We need the first link of a robot finger, 400 a year. Datum: y from the finger's pad surface to its back, z from the knuckle axle to the tip.

It rides on a servo case 20 wide, y 14 to 37, z 15.5 to 49.5, which swings it 30° each way about an axis along y at z 25. Four 1.6 mm screw holes, 7 deep, are in the case's back at x ±8, z 17.5 and 47.5. The drive arm, with a 17.6 mm eye, stands still at y 8 to 11; a 7.8 mm pivot stands on the case's back. A bus lead leaves the back at z 37, from a socket at x 7.5 or x -7.5 depending on the finger, and gets tugged.

A flexure 22.8 wide and 1.8 thick, with beaded 3.2 mm bulbs along its edges, joins the next link. Its middle is at y 10.5, z 43.5, with 8 mm free; it should push the finger straight. A 1 mm tendon pulls 113 N along the pad side. A TPU skin is moulded over the pad. Fingers are 29 mm apart.

The link is a box that pushes over the servo, with a pad in front and a slot between them for the drive arm. Such hollows and undercuts suit nylon powder printing, which needs no supports. Solid PA12 also bears the melt when the skin is moulded on.

The link is 23 mm wide. The pocket has 0.2 mm of play on each side, which leaves side walls of 1.3 mm. M2 x 8 screws pass a 1.8 mm back wall and enter the case by 6.2 mm. The arm's slot runs from y 7.5 to y 14 and fans out past 30° on both sides.

The keyhole for the flexure leans 10° toward the pad, so that the flexure is bent in a straight finger and pushes it open. A widening near one end of the bore takes the flexure's snap bead. The tendon runs in a 2 mm hole behind the pad. On the back, the lead lies in a channel 10.4 mm wide and passes under a bar, where a tie takes its pull.

CAD program (FreeCAD, mm):

```python
"""Finger root bone. The first phalanx, with the box that is pushed over the side servo."""

import FreeCAD as App
import Part
from FreeCAD import Vector
from math import cos, radians, sin, tan

XC_W, XC_L, XC_D, XC_NOSE = 20, 34, 23, 9.5
XC_CORNER_X, XC_CORNER_Y = 8, (7.5, -22.5)  # M2 tapping on 16 x 30
XC_HORN_T = 3
XC_SOCKET_AT, XC_NOTCH = (7.5, -12), (11, 4)
PLUG_T = 3.8
SWING_Z = 25
HUB_R = 8
ARM_W = 17.6
ARM_T = 3
TENDON_HOLE_D = 2
SPACER_D = 8
XC_FRONT = -HUB_R + ARM_T + XC_HORN_T
XC_BACK = XC_FRONT + XC_D
PAD_Y, SKIN, DRAFT, BONE_BACK = -16, 1.5, 1, 13.5
FLEXURE_T, FLEXURE_GAP, BULB_D, BULB_IN, KEYHOLE_PLAY, LAND = 1.8, 8, 3.2, 2.8, 0.2, 0.9  # about a fifth of strain at full curl
PRELOAD = 10  # each keyhole leans so far toward the pad: the flat flexure is bent even in a straight digit, and keeps the tendon taut
BEAD_D, BEAD_W, BEAD_IN = 4.1, 2, 2.5  # a bead near the end of each bulb snaps in as the flexure slides home
PIP = (10.5, 43.5)
FLEXURE_W = 22.8

# Where the notch's slope ends, beside its flexure
NOTCH_Y, NOTCH_Z = PIP[0] - FLEXURE_T / 2 - LAND, PIP[1] - FLEXURE_GAP / 2
ROOT_Z = 8.5
PROFILE = ((0, ROOT_Z), (0, 31), (NOTCH_Y, NOTCH_Z), (BONE_BACK, NOTCH_Z), (BONE_BACK, ROOT_Z))
WIDTH, CAP, RADIUS = 23, 4.5, 1.8
TENDON, LIP_Z = ((4, 21), (2.7, 36)), 30
TENDON_BOSS_D = 4
ROOT_PLATE = 7.5
LIP_R = 3
BOX_Z = 18
BOX_PLAY = 0.2
BOX_REAR = 1.8
BOX_END = 1.6
WINDOW_Y, WINDOW_Z = (20, 26), (32, 43)
CHANNEL_W, CHANNEL_Z, BAR_Z, BAR_T = 10.4, 34, (42.5, 44.5), 1.2  # the side servo's lead lies in the back of a finger's box, clear of the palm when the knuckle bends back
X, Y, Z = Vector(1, 0, 0), Vector(0, 1, 0), Vector(0, 0, 1)

XC_CORNERS = [(x, y) for x in (-XC_CORNER_X, XC_CORNER_X) for y in XC_CORNER_Y]


def block(x, y, z):
    return Part.makeBox(x[1] - x[0], y[1] - y[0], z[1] - z[0], Vector(x[0], y[0], z[0]))


def slab(axis, corners, ends):
    """A polygon extruded between two ends on an axis; its corners are given in the other two axes."""
    low, high = ends
    spots = [Vector(*{"x": (low, a, b), "y": (a, low, b), "z": (a, b, low)}[axis]) for a, b in corners]
    outline = Part.Face(Part.makePolygon(spots + spots[:1]))
    return outline.extrude({"x": X, "y": Y, "z": Z}[axis] * (high - low))


def rod(start, direction, d, length):
    return Part.makeCylinder(d / 2, length, start, direction)


def cone(start, direction, first_d, last_d, length):
    return Part.makeCone(first_d / 2, last_d / 2, length, start, direction)


def phalanx_body(inset=0):
    """The outside of the phalanx, or with an inset the room inside its skin."""
    spots = [Vector(-WIDTH, y, z) for y, z in PROFILE]
    side = Part.Face(Part.makePolygon(spots + spots[:1]))
    if inset:
        side = side.makeOffset2D(-inset, join=2)
    body = side.extrude(X * (2 * WIDTH))
    centres = [(e, e.CenterOfMass) for e in body.Edges]
    corner = [e for e, c in centres if abs(c.x) < 1 and c.y < 4 + inset and ROOT_Z + 3 < c.z < NOTCH_Z - 3]
    body = body.makeFillet(1.6 * RADIUS - inset, corner)

    wide = WIDTH / 2 - inset
    narrow = wide - (BONE_BACK + 1) * tan(radians(DRAFT))
    plan = [(-wide, BONE_BACK), (wide, BONE_BACK), (narrow, -1), (-narrow, -1)]
    body = body.common(slab("z", plan, (ROOT_Z - 2, NOTCH_Z + 2)))
    if RADIUS > inset + 0.5:
        # the edges between the flanks and the pad, with its slope
        rim = [e for e in body.Edges if abs(e.CenterOfMass.x) > 1 and e.CenterOfMass.y < 6]
        body = body.makeFillet(RADIUS, rim)
    return body


def along_tendon(d):
    """The tendon's hole, or the boss round it. At a notch its lip rolls away toward the pad, where the tendon bends as the digit curls."""
    start, end = (Vector(0, *p) for p in TENDON)
    run = end - start
    out = Vector(run).normalize()
    spot = start + run * ((LIP_Z - start.z) / run.z)
    section = Part.Face(Part.Wire(Part.Circle(spot, out, d / 2 - 0.1).toShape()))
    lip = section.revolve(spot + X.cross(out) * (LIP_R + TENDON_HOLE_D / 2), X, 80)
    return rod(start, run, d, run.Length + 0.4).fuse(lip)


def plain_bone():
    """All of the phalanx but its skin."""
    room = block((-30, 30), (CAP, 60), (ROOT_Z - 45, NOTCH_Z + 45))
    room = room.fuse(phalanx_body(SKIN)).fuse(along_tendon(TENDON_BOSS_D))
    return phalanx_body().common(room).removeSplitter()


def keyhole(width):
    """The flexure slides in from +x."""
    bore = BULB_D + KEYHOLE_PLAY
    at = App.Placement(Vector(0, PIP[0], NOTCH_Z), App.Rotation(X, -PRELOAD))
    web = (FLEXURE_T + KEYHOLE_PLAY) / 2
    slot = slab("x", [(-web, 1), (web, 1), (web, -BULB_IN), (-web, -BULB_IN)], (-width, width))
    bulb = at.multVec(Vector(0, 0, -BULB_IN))
    tools = [
        slot.transformed(at.toMatrix()),
        rod(bulb - X * width, X, bore, 2 * width),
        cone(bulb + X * (width / 2 - 0.7), X, bore - 0.2, bore + 1, 1.2),
    ]
    for out in (X, X * -1):
        tools.append(cone(bulb + X * (width / 2 - BEAD_IN), out, BEAD_D + KEYHOLE_PLAY, bore - 0.2, BEAD_W / 2 + 0.1))
    return tools


half, pocket = WIDTH / 2, XC_W / 2 + BOX_PLAY
front, back, top, root = XC_FRONT - PAD_Y, XC_BACK - PAD_Y, SWING_Z + XC_L - XC_NOSE, ROOT_Z
rear = back + BOX_REAR
reach, lean = ARM_W / 2 + 0.45, radians(33)

bone = plain_bone()
bone = bone.fuse(block((-half, half), (front, rear), (BOX_Z, top + BOX_END)))
bone = bone.fuse(block((-half, half), (BONE_BACK - 1, front), (BOX_Z, NOTCH_Z)))
for x, y in XC_CORNERS:
    if y > 0:
        bone = bone.fuse(rod(Vector(x, back, SWING_Z - y), Y, 4.6, BOX_REAR))
bone = bone.removeSplitter()

bone = bone.cut(block((-pocket, pocket), (front - 0.3, back), (0, top + BOX_PLAY)))
bone = bone.cut(block((-half - 1, half + 1), (ROOT_PLATE, front), (0, BOX_Z)))
bone = bone.cut(rod(Vector(0, ROOT_PLATE, SWING_Z), Y, 2 * reach, front - ROOT_PLATE))  # room for the drive arm's eye, round which the link swings
fan = [(x, SWING_Z + (reach - x * cos(lean)) / sin(lean)) for x in (reach * cos(lean), half - 1.4)]
fan += [(half + 1, fan[-1][1]), (half + 1, 0)]
bone = bone.cut(slab("y", fan + [(-x, z) for x, z in reversed(fan)], (ROOT_PLATE, front - 1)))
bone = bone.cut(block((-reach, reach), (ROOT_PLATE, front), (0, SWING_Z)))
# bevelled, to swing past the next finger's knuckle
bevel = [(CAP + 0.3, root), (CAP + 0.8, root + 3), (ROOT_PLATE, root + 7.5), (ROOT_PLATE, root)]
bone = bone.cut(slab("x", bevel, (-half, half)))
mouth = TENDON[0][1] + 1
funnel = [(-1, mouth), (1, mouth), (0.55 * (mouth - root), root + 2.5), (-0.55 * (mouth - root), root + 2.5)]
bone = bone.cut(slab("y", funnel, (TENDON[0][0] - 1, ROOT_PLATE)))
bone = bone.cut(along_tendon(TENDON_HOLE_D))
for tool in keyhole(FLEXURE_W):
    bone = bone.cut(tool)
bone = bone.cut(rod(Vector(0, back, SWING_Z), Y, SPACER_D + 0.4, BOX_REAR))
bone = bone.cut(block((-SPACER_D / 2 - 0.2, SPACER_D / 2 + 0.2), (back, rear), (0, SWING_Z)))
for x, y in XC_CORNERS:
    bone = bone.cut(rod(Vector(x, back, SWING_Z - y), Y, 2.2, BOX_REAR))

# Openings in the wall behind the servo's back, through which its plugs pass
plug_x, plug_z = PLUG_T / 2 + 0.5, SWING_Z - XC_SOCKET_AT[1]
for x in (-XC_SOCKET_AT[0], XC_SOCKET_AT[0]):
    bone = bone.cut(block((x - plug_x, x + plug_x), (back - XC_NOTCH[1], rear), (plug_z - 5.5, plug_z + 5.5)))
bone = bone.cut(block((-half, half), WINDOW_Y, WINDOW_Z))

# the lead is threaded under the bar before the finger is pushed on, and a tie behind the bar takes its pull
bone = bone.fuse(block((-CHANNEL_W / 2 - 2, CHANNEL_W / 2 + 2), (rear, rear + 2 * BAR_T), BAR_Z))
bone = bone.cut(block((-CHANNEL_W / 2, CHANNEL_W / 2), (back, rear + BAR_T), (CHANNEL_Z, top + BOX_END)))

result = bone.removeSplitter()
Part.show(result)
```
